A toy robot rolls on wheels in its feet. This is the half of the left foot's shell that faces the other foot. Datum: the floor below the ankle axis, at the foot's parting plane; x toward the other foot. Positions are (y rearward, z up).

- Room: the other foot's half starts beyond x 27; stay within 26.
- Gearbox: side at x 14, with 2.9 mm pegs to x 16.5 at (−33, 17) and (19, 15). The shell is located by them.
- Wheels come through the sole: 18 mm across and 6 mm wide at (−29, 9); 22 mm across and 8 mm wide at (12, 11); both centred on x 0.
- Shin: its wall, x 17 to 18.6, has a 7.25 mm ankle hole at (0, 30). The shin comes down through the foot's top, from y −25.5 to 20, and turns by up to 5° either way on this shell and its outer half.
- Outer half: meets this one at x 0, with 4.5 mm spigots to x 1 at (−43.8, 12) and (25.5, 23.5), each bored for a 2.3 mm tapping screw from this side.
- A 70 N pull on the foot is shared by both halves.
- Five drops from 0.85 m onto a hard floor.
- 300,000 yearly.

The shell takes the first knock in a fall and carries the ankle, so I want it tough and in one piece with its pivot: ABS, injection moulded along x, with 1.5 mm walls. Inside corners at the sole have a 0.75 mm radius.

The ankle peg is 7 mm across and reaches in to x 15, right through the shin's wall. It is cored to 4 mm. Half of 70 N, 3.9 mm from its root, bends it at about 5 MPa, and a 0.4 mm fillet eases the root. The round boss behind it ends at x 23.2. Its floor is weaker than the peg: a ring groove in the outer face leaves it 1.15 mm thick round the peg's root, and the same 35 N, 4.5 mm away, bends it at nearly 30 MPa, taken as a plate clamped at its rim. ABS yields at about 40 MPa.

The rear gearbox peg stands in a round 3 mm hole. The front one, 52 mm away, has a slot 3.7 mm long, because that distance scatters with the plastic's shrinkage.

The sole clears the floor by 2 mm. Its wheel openings reach x 5.2, and their sides lean 3.5° so that the mould can shut there. Screws at toe and heel join the halves.

The part in CadQuery (millimetres):

```python
"""Foot inner left. Here x points away from the other foot, so the part lies at negative x, and the ankle's axis is at y = 10; z is 0 at the floor."""

import math
import cadquery as cq

DRAFT = math.tan(math.radians(1))
SHUT_OFF = math.tan(math.radians(3.5))  # lean of a notch's flanks where the mould's halves shut on each other
ROOT_R = 0.4  # radius at the roots of ribs and bosses
SCREW_CLEAR, SCREW_WELL = 2.5, 4.8
BOSS_D, TUBE_D, SPIGOT, SCREW_SEAT = 4.6, 7, 1, 2.4
SPREAD_PLAY = 0.35  # more room in holes that stand far apart, as their distance scatters with the shrinkage
ANKLE = (10, 30)
WHEEL_D = 22
WHEEL_W = 8
FREE_WHEEL_D = 18
FREE_AXLE, DRIVE_AXLE = (-19, FREE_WHEEL_D / 2), (22, WHEEL_D / 2)
GEARBOX_W = 14
GEARBOX_PEGS = [(-23, 17), (29, 15)]
# z, start, end, depth near the start, depth near the end
FOOT = [(2, -40, 41.5, 20.5, 20.6), (5, -41.5, 42.5, 21.5, 21.6), (12, -41.4, 42.3, 21.6, 21.6), (19, -40.1, 41.6, 21.6, 21.6),
        (25, -37.5, 40.3, 21.4, 21.4), (30, -32.5, 37.5, 20.5, 20.6), (33, -27.5, 33.5, 18.5, 18), (36, -21, 28, 15.5, 13), (38, -15.5, 24, 12, 9)]
FOOT_WALL = 1.5
FOOT_BAND = [(-33, 36), (-28.8, 30), (-27, 24.5, 2), (-16, 22, 3), (-1, 13, 4), (24, 13.5, 4), (32, 19.6, 2), (46, 19.6), (46, 10.5), (33, 10, 2), (27, 4.5, 2), (-4, 4.5, 2),
             (-9, 12, 3), (-17, 16.5, 3), (-29, 17.5, 3), (-32.5, 25), (-38, 31)]
INSTEP, INSTEP_W = [(-27.5, 27), (-24, 39, 2), (-18, 42.3, 1.5), (-11, 42.3), (-11, 27)], 9.5
HEEL_PAD = [(0.9, 19), (-13.5, 19.3), (-11.5, 29.3), (0.9, 29.6)]  # x, z
FOOT_MOUTH = [(3, -17.7), (-14.2, -16.7), (-19, -10.8), (-19, 23.6), (-13, 30.9), (3, 31.9)]  # x, y of the opening for the shin
ANKLE_R, ANKLE_FACE, ANKLE_PEG = 13, 23.2, 7
FOOT_SCREWS = [(-33.8, 12), (35.5, 23.5)]


def polar(centre, radius, angle):
    return centre[0] + radius * math.cos(math.radians(angle)), centre[1] + radius * math.sin(math.radians(angle))


def rect(a0, a1, b0, b1, rounding=0):
    return [(a0, b0, rounding), (a1, b0, rounding), (a1, b1, rounding), (a0, b1, rounding)]


def strip(start, end, width):
    """The outline of a bar between two points."""
    way = math.degrees(math.atan2(end[1] - start[1], end[0] - start[0]))
    return [polar(p, width / 2, way + turn) for p, turn in ((start, 90), (start, -90), (end, -90), (end, 90))]


def outline(corners, x, inset=0):
    """The edges through corners (y, z, rounding), drawn in by inset, at x."""
    flat = [cq.Vector(c[0], c[1], 0) for c in corners]
    sense = math.copysign(1, sum(p.cross(q).z for p, q in zip(flat, flat[1:] + flat[:1])))
    normals = [cq.Vector(0, 0, sense).cross(q - p).normalized() for p, q in zip(flat, flat[1:] + flat[:1])]
    flat = [p + (m + n) * (inset / (1 + m.dot(n))) for p, m, n in zip(flat, normals[-1:] + normals, normals)]
    spots = [cq.Vector(x, p.x, p.y) for p in flat]
    turns = []
    for corner, before, p, after in zip(corners, spots[-1:] + spots, spots, spots[1:] + spots[:1]):
        r = corner[2] if len(corner) > 2 else 0
        ends = [p + (q - p) * min(r / (q - p).Length, 0.45) for q in (before, after)]
        turns.append([ends[0], p, ends[1]] if r else [p])
    edges = []
    for turn, following in zip(turns, turns[1:] + turns[:1]):
        edges += [cq.Edge.makeBezier(turn)] if len(turn) > 1 else []
        edges.append(cq.Edge.makeLine(turn[-1], following[0]))
    return edges


def flank(a, b):
    """The face between two edges: a plane, if they lie in one."""
    p, q, r, s = a.startPoint(), a.endPoint(), b.endPoint(), b.startPoint()
    if a.geomType() == "LINE" and abs((q - p).cross(s - p).normalized().dot(r - p)) < 1e-8:
        return cq.Face.makeFromWires(cq.Wire.makePolygon([p, q, r, s], close=True))
    return cq.Face.makeRuledSurface(a, b)


def prism(corners, *levels):
    """A solid along x through levels (x, inset) of one outline."""
    rims = [outline(corners, *level) for level in levels]
    faces = [cq.Face.makeFromWires(cq.Wire.assembleEdges(rim)) for rim in (rims[0], rims[-1])]
    faces += [flank(a, b) for low, high in zip(rims, rims[1:]) for a, b in zip(low, high)]
    return cq.Workplane(obj=cq.Solid.makeSolid(cq.Shell.makeShell(faces)))


def drafted(corners, start, end, inset=0, draft=DRAFT):
    """A prism that narrows from start to end."""
    return prism(corners, (start, inset), (end, inset + abs(end - start) * draft))


def turned(at, *profile):
    """A solid of revolution about the line along x through at; profile: (radius, x), closed along the axis unless it ends where it began."""
    ring = profile[:-1] if profile[0] == profile[-1] else [(0, profile[0][1]), *profile, (0, profile[-1][1])]
    c, s = polar((0, 0), 1, 263)
    plane = cq.Plane(origin=(0, *at), xDir=(0, c, s), normal=(0, s, -c))
    return cq.Workplane(plane).polyline(list(ring)).close().revolve(360, (0, 0), (0, 1))


def post(at, d, tip, root, draft=0.6 * DRAFT):
    """A round post or hole, d across at its tip, that widens toward its root."""
    return turned(at, (d / 2, tip), (d / 2 + abs(root - tip) * draft, root))


def blend(rows, z):
    """The sizes at z, on curves that pass through the rows and never overshoot them."""
    k = min(max(sum(r[0] <= z for r in rows) - 1, 0), len(rows) - 2)
    rate = lambda j, i: (rows[j + 1][i] - rows[j][i]) / (rows[j + 1][0] - rows[j][0])
    h, sizes = rows[k + 1][0] - rows[k][0], []
    t = (z - rows[k][0]) / h
    for i in range(1, len(rows[0])):
        pairs = [(rate(max(j - 1, 0), i), rate(min(j, len(rows) - 2), i)) for j in (k, k + 1)]
        p, q = (2 * a * b / (a + b) if a * b > 0 else 0 for a, b in pairs)
        sizes.append((1 + 2 * t) * (1 - t) ** 2 * rows[k][i] + t * (1 - t) ** 2 * h * p + t * t * (3 - 2 * t) * rows[k + 1][i] + t * t * (t - 1) * h * q)
    return sizes


def sections(rows, wall, count=20):
    """Rows (z, start, end, depth at the start, depth at the end, ...) at even steps along a body that is smaller by wall all round."""
    low, high = rows[0][0], rows[-1][0]

    def row(z):
        reach = [(min(max(z + wall * math.sin(k * math.pi / 24), low), high)) for k in range(-12, 13)]
        near = [(blend(rows, s), math.sqrt(max(wall ** 2 - (s - z) ** 2, 0))) for s in reach]
        way = math.copysign(1, wall)
        sizes = [way * sign * min(way * sign * r[i] - d for r, d in near) for i, sign in enumerate((-1, 1, 1, 1))]
        return (z, *sizes, *blend(rows, min(max(z, low), high))[4:])

    fine = [row(low + wall + (high - low - 2 * wall) * k / 120) for k in range(121)]
    run = [0]
    for a, b in zip(fine, fine[1:]):
        run.append(run[-1] + math.hypot(b[0] - a[0], max(abs(v - u) for u, v in zip(a[1:5], b[1:5]))))
    even = []
    for k in range(count + 1):
        s = run[-1] * k / count
        i = min(sum(length <= s for length in run), 120) - 1
        even.append(row(fine[i][0] + (fine[i + 1][0] - fine[i][0]) * (s - run[i]) / (run[i + 1] - run[i])))
    return even


def round_section(place, past, u0, u1, w0, w1, n0, n1, widest):
    """Half of a full oval from u0 to u1, w0 deep near its start and w1 near its end; n: 2 an ellipse, 5 nearly square."""
    mid, points = u0 + (u1 - u0) * widest, []
    for end, n, steps in ((u0, n0, range(7)), (u1, n1, range(7, -1, -1))):
        for k in steps:
            c, s = math.cos(k * math.pi / 14), math.sin(k * math.pi / 14)
            size = (c ** n + s ** n) ** (-1 / n)
            u = mid + (end - mid) * c * size * (1 - 2 * DRAFT * s * size * w0 / abs(end - mid))
            t = min(max((u - mid) / (u1 - mid) * 2, 0), 1)
            points.append(place(u, -past + (past + w0 + (w1 - w0) * t * t * (3 - 2 * t)) * s * size))
    ways = [(place(2 * DRAFT, way) - place(0, 0)) * (q - p).Length for way, p, q in ((1, *points[:2]), (-1, *points[-2:]))]
    return cq.Edge.makeSpline(points, tangents=ways, parameters=list(range(15)), scale=False)


def skin(wall=0):
    """The half of the sculpted foot that leaves its mould along x, smaller by wall. It reaches a little past its parting, and its ends have draft."""
    rows = [(*r, 2.5, 5.5, 0.32) for r in FOOT]
    low, high, wires = rows[0][0], rows[-1][0], []
    for z, *sizes in sections(rows, wall):
        tilt = DRAFT * (low + high - 2 * z) / (high - low)
        place = lambda u, v: cq.Vector(-v, u, z + tilt * v)
        edge = round_section(place, 1 + wall / 8, *sizes)
        wires.append(cq.Wire.assembleEdges([edge, cq.Edge.makeLine(edge.endPoint(), edge.startPoint())]))
    return cq.Workplane(obj=cq.Solid.makeLoft(wires))


def screw_tube(at):
    return post(at, TUBE_D, 3, -40)


def screw_well(at):
    """Socket for the spigot, clearance hole and the well that the screw's head lies in."""
    steps = [(BOSS_D, -0.5), (BOSS_D, SPIGOT), (SCREW_CLEAR, SPIGOT), (SCREW_CLEAR, SCREW_SEAT), (SCREW_WELL, SCREW_SEAT), (SCREW_WELL + 0.9, 45)]
    return turned(at, *((d / 2, -h) for d, h in steps))


def foot_body(wall=0):
    face, r = ANKLE_FACE - wall, ANKLE_R - wall
    body = skin(wall)
    instep = prism(INSTEP, (0.8, wall), (-(INSTEP_W - wall - 2), wall + 0.2), (-(INSTEP_W - wall), wall + 1.8))
    boss = turned(ANKLE, (r + 0.3, -12), (r - 0.3, -(face - 1)), (r - 1.6, -face))
    if wall:  # inside radii at its floor
        boss = boss.edges("%CIRCLE").filter(lambda e: e.radius() < r).fillet(wall)
        body = body.faces("<Z").edges("<X").fillet(wall / 2)
        return body.union(instep.add(boss))
    band = skin(-0.5).intersect(drafted(FOOT_BAND, 2, -30, -0.2))
    heel_pad = skin(-1).intersect(cq.Workplane("XZ", origin=(0, 46, 0)).polyline(HEEL_PAD).close().extrude(16))
    tab = drafted(rect(ANKLE[0] - r - 1.3, ANKLE[0] - r + 2, ANKLE[1] - 2.5, ANKLE[1] + 2.5), -17, -(face - 0.9))  # tab in front of the ankle's boss
    return body.union(instep.add(boss).add(band).add(heel_pad).add(tab))


# the hollow, less the bosses that stand in it
toe_y, toe_z = FOOT_SCREWS[0]
hollow = (
    foot_body(FOOT_WALL)
    .cut(screw_tube(FOOT_SCREWS[0]))
    .edges(cq.selectors.BoxSelector((-30, toe_y - 4.5, toe_z - 4.5), (0.5, toe_y + 4.5, toe_z + 4.5), boundingbox=True))
    .fillet(ROOT_R)
)
bosses = screw_tube(FOOT_SCREWS[1])
for at, d in zip(GEARBOX_PEGS, (5.8, 5.4)):
    bosses.add(post(at, d, -(GEARBOX_W + 0.05), -40))
bosses.add(drafted(strip(polar(FOOT_SCREWS[1], 1, 22), polar(FOOT_SCREWS[1], 7, 22), 6.2), -30, 1, -0.2, 0.6 * DRAFT))  # ties the heel's boss to the wall
hollow = hollow.cut(bosses)

# all that lies on the other side of the parting, and the opening for the shin
beyond = cq.Workplane("XY").box(20, 200, 400, centered=False).translate((0, -100, -100))
mouth = cq.Workplane("XY", origin=(0, 0, 27.8)).polyline(FOOT_MOUTH).close().extrude(22.2)
ankle_room = post(ANKLE, 2 * ANKLE_R + 2, 0, FOOT_MOUTH[2][0], 0)
half = foot_body().cut(hollow).cut(beyond.add(mouth).add(ankle_room))

for y, r in (FREE_AXLE, DRIVE_AXLE):
    half = half.cut(drafted(rect(y - 0.85 * r - 0.5, y + 0.85 * r + 0.5, 0, 6, 0.8), 1, -(WHEEL_W / 2 + 1.2), draft=SHUT_OFF))

# the ankle's peg, with a radius at its root
floor = -(ANKLE_FACE - FOOT_WALL)
half = (
    half.union(turned(ANKLE, (ANKLE_PEG / 2 - 0.5, -15), (ANKLE_PEG / 2 - 0.05, -15.5), (ANKLE_PEG / 2 + 0.03, -(ANKLE_FACE - 1))))
    .edges(cq.selectors.BoxSelector((floor - 0.1, ANKLE[0] - 4, ANKLE[1] - 4), (floor + 0.1, ANKLE[0] + 4, ANKLE[1] + 4), boundingbox=True))
    .fillet(ROOT_R)
)

(slot_y, slot_z), slot_l = GEARBOX_PEGS[0], 3 + 2 * SPREAD_PLAY  # the gearbox's front peg stands in a slot, as its distance from the rear one scatters
half = (
    half.cut(post(ANKLE, 4, floor, -14))
    .cut(post(GEARBOX_PEGS[1], 3, -(GEARBOX_W + 3), -13))
    .cut(drafted(rect(slot_y - slot_l / 2, slot_y + slot_l / 2, slot_z - 1.5, slot_z + 1.5, 1.3), -(GEARBOX_W + 3), -13, draft=-0.6 * DRAFT))
)

# rings in the ankle's face
top, bottom = -(ANKLE_FACE + 0.1), -(ANKLE_FACE - 0.35)
for a, b in ((3, 4.8), (6.8, 9.6)):
    half = half.cut(turned(ANKLE, (a, top), (a + 0.3, bottom), (b - 0.3, bottom), (b, top), (a, top)))

for at in FOOT_SCREWS:
    half = half.cut(screw_well(at))

result = half
```
